- Two of these guide an aluminium piston in an aluminium barrel, 1,200 a year in all.
- Piston groove: 47 mm across its floor, 5 mm wide. The lands beside it are 49.2 mm across, in one piece, and the ring has to pass over them.
- Barrel: a 50 mm honed bore with four lengthwise grooves, each 10.3 mm wide, that the ring must bridge.
- Motion: 150 mm strokes at 7.7 mm/s, with frequent short reversals in lithium grease.
- Side load: 45 N, from 9 N across the rod's far end, levered five times at full reach.
- Temperature: 5 °C at the start, perhaps 40 K more in use.

Aluminium sliding on aluminium would seize, so the ring must touch first and wear slowly. Acetal runs well in grease, and the load is small: 45 / (50 × 4.9) = 0.2 MPa.

The ring is turned to 49.9 mm outside and 47 mm inside. That leaves 0.05 mm all round in the barrel, while the piston's lands stay 0.35 mm away even on the loaded side. At 4.9 mm wide it has 0.1 mm of play in its groove, so it reverses with little lost motion and doesn't bind.

A 2 mm slit lets it spring over the lands. The slit also takes up expansion: 40 K lengthens the ring by about 110 × 10⁻⁶ × 40 × 152 = 0.7 mm, so the ends don't meet and force it against the bore.

The model, in CadQuery:

```python
"""Wear ring."""

import cadquery as cq

BORE = 50
RING_W = 5
RING_ROOT = 47
RING_GAP = 2
RING_PLAY = 0.1

result = (
    cq.Workplane("XY")
    .circle((BORE - RING_PLAY) / 2)
    .circle(RING_ROOT / 2)
    .extrude(RING_W - RING_PLAY)
    .cut(cq.Workplane("XY").box(BORE, RING_GAP, RING_W, centered=(False, True, False)))
)
```
